Spilt liquid in a thermal cycler must not run down between a heated aluminium block and the dish round it. Measured up from the top of the block's 80 × 120 mm flange, the block is 72 × 108 mm with 3 mm corners and 9.5 mm high, with open slits in its sides down to 0.5 mm; the dish has an opening of 76.2 × 112.2 mm with 5 mm corners, a lower edge fixed at 2.4 mm and its floor at 6.5 mm. The dish serves two blocks, has about 135 cm² of free floor and must hold 20 ml, the block cycles between 4 and 99 °C, water, ethanol and isopropanol reach the joint, and 6,000 pieces are needed a year.

The joint has to stay tight against a block that heats and cools all day, and must also dam the dish. Silicone stands the heat and the alcohol, and one pressed ring does both jobs.

Its foot covers the flange, 80 × 120 mm, and is 3 mm thick. The dish's edge comes down to 2.4 mm and so squeezes it by a fifth.

From the foot a 2 mm wall rises close round the block, 0.1 mm inside the dish's opening. It closes the lower 8 mm of the slits' ends, which would otherwise drain liquid from the block into the joint. Its top is 8.5 mm above the flange: 1 mm below the top of the block, and 2 mm above the dish's floor. That holds 135 cm² × 0.2 cm = 27 ml, against the 20 ml asked for.

The ring widens only at its foot, so the mould parts there and opens in one straight pull.

The model, in CadQuery:

```python
"""Block seal."""

import cadquery as cq

BLOCK = (72, 108)
BLOCK_H = 12.5
FLANGE = (80, 120)
FLANGE_T = 3
FOIL = 0.2
PELTIER_H = 3.6
SINK_Z = 192.5
BLOCK_Z = SINK_Z + PELTIER_H + 2 * FOIL
SEAL = 2
SEAL_TOP = 208
SEAL_FOOT = 3


def grown(size, by):
    return [v + 2 * by for v in size]


def pad(size, r, z0, z1):
    """Rectangle with round corners, drawn at z0, that runs to z1."""
    return (
        cq.Workplane("XY", origin=(0, 0, z0))
        .rect(*size)
        .extrude(z1 - z0)
        .edges("|Z")
        .fillet(r)
    )


result = (
    pad(FLANGE, 1, 0, SEAL_FOOT)
    .union(pad(grown(BLOCK, SEAL), 5, SEAL_FOOT, SEAL_TOP - BLOCK_Z - FLANGE_T))
    .cut(pad(BLOCK, 3, 0, BLOCK_H))
)
```
